- Lines up and clamps the two butting ends of a current transformer's steel ring. The lower end stays fixed in it; the upper swings in sideways and out again.
- Datum: axis of the M4 clamp screw, heights along the ring.
- Ends: 19.1 x 6.5 mm, meeting at -6.5. The screw crosses the upper end and pulls 750 N.
- A clinch nut goes into the outer side: 5.4 mm hole, 0.9 mm shank.
- Rubber is cast round the ring above +12 and below -18. Insulating tape starts at -30.
- With the screw in, no closed metal turn may form round the steel. The head sits on an insulating washer.
- 1500 a year; the shop has a laser and a plain press.

A channel open on one side lets the upper end in sideways and closes no turn by itself. It is laser-cut from 1.2 mm brass C260, which takes the nut's 0.9 mm shank, and pressed in one stroke.

The cheeks stand 6.75 mm apart for 6.5 mm of steel. Each must spring 0.125 mm, which takes about 100 N of the screw's 750. The cheeks run from -8 to +11: past the butt below, and 1 mm short of the rubber above. They reach 0.7 mm beyond the steel at the mouth.

On the outer cheek a tang, 14 mm wide, runs down to -28. It gives room for glue on the lower end, has 10 mm in the rubber, and stops 2 mm short of the tape.

Both cheeks have the nut's 5.4 mm hole. In the front one it leaves 0.7 mm all round the screw, so no turn closes there. The holes are well clear of the bends, whose inner radius is 1 mm.

CAD program (OpenSCAD, mm):

```openscad
// Joint sleeve. A channel over the butt, fast to the lower end. The free end swings in at its mouth, and the screw clamps it between the cheeks.

$fn = 96;
eps = 0.01;

CORE_W = 19.1;
CORE_T = 6.5;
SLEEVE_H = 19;
SLEEVE_DROP = 8;
SLEEVE_T = 1.2;
SLEEVE_R = 1;
OVERHANG = 0.7;
CHEEK_PLAY = 0.25;  // the first 100 N of the screw spring the cheeks shut
SLEEVE_IN = CORE_T + CHEEK_PLAY;
MOUTH_X = -CORE_W / 2 - OVERHANG;
WEB_X = CORE_W / 2 + SLEEVE_R;
CHEEK_Y = SLEEVE_IN / 2 + SLEEVE_T;
TANG_W = 14;  // cast into the rubber
TANG_L = 20;
NUT_HOLE = 5.4;

// Square at the mouth, rounded at the web
module section(grow, mouth_x) {
    width = SLEEVE_IN + 2 * grow;
    r = SLEEVE_R + grow;
    hull() {
        translate([mouth_x, -width / 2])
            square([1, width]);
        for (side = [-1, 1])
            translate([WEB_X + grow - r, side * (width / 2 - r)])
                circle(r);
    }
}

difference() {
    union() {
        translate([0, 0, -SLEEVE_DROP])
            linear_extrude(SLEEVE_H)
                section(SLEEVE_T, MOUTH_X);
        translate([-TANG_W / 2, SLEEVE_IN / 2, -SLEEVE_DROP - TANG_L])
            cube([TANG_W, SLEEVE_T, TANG_L + eps]);
    }
    translate([0, 0, -SLEEVE_DROP - eps])
        linear_extrude(SLEEVE_H + 2 * eps)
            section(0, MOUTH_X - eps);
    rotate([90, 0, 0])
        cylinder(h = 2 * (CHEEK_Y + eps), r = NUT_HOLE / 2, center = true);
}
```
